Between a robot's pedestal and its waist reducer sits this plate, which must centre one on the other and keep the reducer's grease in, with a drain from below. Heights count from the pedestal's top face, positions from the waist axis. The pedestal, 272 mm square on top, offers a 160 mm seat 11 mm deep, open below within 124 mm diameter, and M12 threads at (±115, ±115). The reducer seats at 27 mm, with a spigot 135 mm across and 27 long and sixteen M6 screws on a 149 mm circle. A stop post with a 56 × 22 mm base stands at (0, −120), 16 mm up; its two M10 screws pass at x = ±17.5 into the pedestal. A runaway pushes the post sideways with 18 kN. An 8 mm gauge pin enters at (78, 82). Worst tilting moment is 2,040 Nm. Yearly need: 200.

Sealing and centring belong together here, so the reducer's bore is blind. It is 29 mm deep, 2 mm more than the spigot, and its 8 mm floor reaches down inside the plate's own 160 mm spigot. An M6 drain goes through that floor, within the pedestal's opening.

Grey iron is cast in sand, then the faces, spigot and bore are machined. The field is 20 mm thick, and 12 along its edges. It rises to a 176 mm boss under the reducer and to 24 mm pads at the corners, with a low rib to each pad. Even if tilting toward a corner hung on a single M12 screw, it would bear only 2,040 / 0.325 = 6,300 N.

The post sits in a pocket 4 mm deep, so its screws need not take the blow in shear. The pocket's wall bears 18,000 / (22 × 4) = 205 MPa in compression, which grey iron stands. A tongue of the underside supports the plate beneath the post.

CAD program (CadQuery, mm):

```python
"""Mounting plate. Here z counts from under the pedestal's foot: the pedestal's top face, the brief's zero, is at z = 300."""

import math
import cadquery as cq

CLEAR = {10: 11, 12: 13.5}  # ISO 273 medium
SLIP = 0.04  # twice this comes off the spigot's diameter
WAIST_SPIGOT, WAIST_SPIGOT_L = 135, 27
WAIST_CASE_CIRCLE = 149
WAIST_ZERO = (78, 82)
CORNER_R = 20
TOP_Z = 300
PLATE_SEAT_D = 160
PLATE, PLATE_PAD, PLATE_BOSS = 272, 48, 176
PLATE_LAND, PLATE_SPIGOT_L = 244, 10  # behind the slots in its edges the plate bears on the pedestal all round
PLATE_UNDER, PLATE_FIELD, PLATE_PAD_Z, WAIST_Z = 308, 320, 324, 327
PLATE_RIB = (30, 3)
PLATE_TOOLING_SPOTS = [(-16, 110), (16, 110)]
STOP_R = 120
STOP_L = 56
STOP_W = 22
STOP_SEAT_Z = 316


def level(z):
    return cq.Workplane("XY", origin=(0, 0, z))


def drill(*steps, point=140):
    """A drilled hole going down from the origin: steps are (diameter, depth from the face)."""
    profile, top = [(0, 0)], 0
    for d, depth in steps:
        profile += [(d / 2, -top), (d / 2, -depth)]
        top = depth
    profile.append((0, -top - d / 2 / math.tan(math.radians(point / 2))))
    return cq.Workplane("XZ").polyline(profile).close().revolve(360, (0, 0), (0, 1))


def plate_corners():
    return (
        level(TOP_Z)
        .rarray(PLATE, PLATE, 2, 2)
        .rect(2 * PLATE_PAD, 2 * PLATE_PAD)
        .extrude(PLATE_PAD_Z - TOP_Z)
        .edges("|Z")
        .fillet(12)
    )


def plate_ribs():
    """Four ribs to the corner pads."""
    r0, r1 = PLATE_BOSS / 2 - 6, 146
    return (
        level(PLATE_FIELD)
        .polarArray((r0 + r1) / 2, 45, 360, 4)
        .rect(r1 - r0, PLATE_RIB[0])
        .extrude(PLATE_RIB[1], taper=20)
    )


def plate_land():
    """What bears on the pedestal between the corner pads, with a tongue under the stop."""
    half, tongue, tip = PLATE_LAND / 2, STOP_L / 2 + 6, -STOP_R - STOP_W / 2
    return (
        level(TOP_Z)
        .polyline([
            (-half, -half), (-tongue - 12, -half), (-tongue, tip), (tongue, tip),
            (tongue + 12, -half), (half, -half), (half, half), (-half, half),
        ])
        .close()
        .extrude(PLATE_UNDER - TOP_Z)
        .edges("|Z")
        .edges(cq.selectors.BoxSelector((-tongue - 13, tip - 1, TOP_Z), (tongue + 13, -half + 1, PLATE_UNDER)))
        .fillet(6)
    )


def stop_pocket():
    back, front = -PLATE / 2 - 14, STOP_W / 2 + 6 - STOP_R
    return (
        level(STOP_SEAT_Z)
        .center(0, (back + front) / 2)
        .rect(STOP_L, front - back)
        .extrude(PLATE_FIELD - STOP_SEAT_Z)
        .edges("|Z")
        .fillet(6)
    )


def make_mounting_plate():
    envelope = level(TOP_Z).rect(PLATE, PLATE).extrude(WAIST_Z - TOP_Z).edges("|Z").fillet(CORNER_R)
    piece = (
        level(PLATE_UNDER)
        .rect(PLATE, PLATE)
        .extrude(PLATE_FIELD - PLATE_UNDER)
        .union(plate_corners())
        .intersect(envelope)
        .union(level(PLATE_FIELD).circle(PLATE_BOSS / 2).extrude(WAIST_Z - PLATE_FIELD))
        .union(plate_ribs())
        .union(plate_land())
        .union(
            level(TOP_Z - PLATE_SPIGOT_L)
            .circle(PLATE_SEAT_D / 2 - SLIP)
            .extrude(PLATE_UNDER - TOP_Z + PLATE_SPIGOT_L)
        )
        .cut(stop_pocket())
    )

    # the waist seat: its floor shuts the grease in
    piece = (
        piece.faces(">Z")
        .workplane(origin=(0, 0, WAIST_Z))
        .hole(WAIST_SPIGOT, WAIST_SPIGOT_L + 2)
        .edges(">Z")
        .edges(cq.selectors.RadiusNthSelector(0))
        .chamfer(0.5)
    )

    case_tap = drill((6, 15), (5, 18)).val()
    piece = (
        piece.faces(">Z")
        .workplane(origin=(0, 0, WAIST_Z))
        .rarray(PLATE - 42, PLATE - 42, 2, 2)
        .hole(CLEAR[12])
        .polarArray(WAIST_CASE_CIRCLE / 2, 11.25, 360, 16)
        .cutEach(lambda loc: case_tap.moved(loc), True)
        .pushPoints([(30, 0)])  # grease outlet
        .hole(6)
        .pushPoints([(-17.5, -STOP_R), (17.5, -STOP_R)])  # the post's screws pass through the plate into the pedestal
        .hole(CLEAR[10])
        .pushPoints(PLATE_TOOLING_SPOTS)
        .hole(7)
    )

    piece = piece.cut(drill((8, 10), (7.8, 11)).translate((*WAIST_ZERO, PLATE_FIELD + PLATE_RIB[1])))
    tooling_sink = drill((14, 8), point=118).rotate((0, 0, 0), (1, 0, 0), 180)
    for x, y in PLATE_TOOLING_SPOTS:
        piece = piece.cut(tooling_sink.translate((x, y, TOP_Z)))
    return piece


result = make_mounting_plate()
```
